Two folding blades are carried on a drone's motor by this part. Datum: the motor's top face and its axis, with the blades along x.

- Motor: a pilot pin of 4 mm, 4 mm high, and two M3 threads at x = ±6 mm.
- Blades: pivot at x = ±22.5 mm. Each root is a round eye 17 mm across and 4 mm thick, with a 6.06 mm bore.
- Each eye turns between two slippery washers, 15 mm across and 0.5 mm thick. A wave washer above them works at 0.7 mm height.
- A flat cap closes the stack from above, held by the two motor screws and by one M3 screw over each pivot.
- At 7,100 rpm a 13 g blade pulls outward with about 0.7 kN; design for 1 kN.
- The propeller must run true to the motor axis.
- Yearly need: 300.

The stack sets the heights. On a 3.5 mm floor stand 0.5 + 4 + 0.5 + 0.7 mm of washers and blade, so everything that meets the cap ends at 9.2 mm.

I mill the pivots in one piece with the floor, as posts of 6 mm. A loose pin would add a fit and a part. Each post is threaded M3 down its middle, which leaves a 1.5 mm wall. If the cap gave no help at all, 1 kN at the middle of the blade would bend the post with 2.5 N m, or about 126 MPa. 6061-T6 bears that.

Between the blades a block 24 mm long carries the cap and the clamping force of the motor screws. It stops 2 mm short of the blade eyes, so they can fold. The outline is a slot shape, 62 × 17 mm, as wide as the eyes. The 4 mm pilot hole is reamed, since it centres the propeller. Tumbling takes off the burrs.

CAD program (CadQuery, mm):

```python
"""Hub base."""

import cadquery as cq

CLEAR = {2: 2.4, 2.5: 2.9, 3: 3.4, 4: 4.5}
PROP_HOLES = 12
PROP_PILOT = 4
HUB_W = 17
HUB_BASE_T = 3.5
HUB_BOSS_L = 24
BLADE_PIVOT = 22.5
BLADE_ROOT_T = 4
BLADE_POST_D = 6  # bears the blade's pull, with 1 kN as the design load
SHIM_T = 0.5
DRAG_H = 0.7

HUB_SCREWS = [(-PROP_HOLES / 2, 0), (PROP_HOLES / 2, 0)]
BLADE_SCREWS = [(-BLADE_PIVOT, 0), (BLADE_PIVOT, 0)]
BLADE_Z = HUB_BASE_T + SHIM_T
DRAG_Z = BLADE_Z + BLADE_ROOT_T + SHIM_T
HUB_BOSS_TOP = DRAG_Z + DRAG_H

boss = cq.Workplane("XY").rect(HUB_BOSS_L, HUB_W).extrude(HUB_BOSS_TOP)
posts = cq.Workplane("XY").pushPoints(BLADE_SCREWS).circle(BLADE_POST_D / 2).extrude(HUB_BOSS_TOP)

hub = (
    cq.Workplane("XY")
    .slot2D(2 * BLADE_PIVOT + HUB_W, HUB_W)
    .extrude(HUB_BASE_T)
    .union(boss)
    .union(posts)
    .faces(">Z")
    .workplane(origin=(0, 0, 0))
    .pushPoints([(0, 0)])
    .hole(PROP_PILOT)
    .pushPoints(HUB_SCREWS)
    .hole(CLEAR[3])
    .pushPoints(BLADE_SCREWS)
    .hole(3)
)

result = hub
```
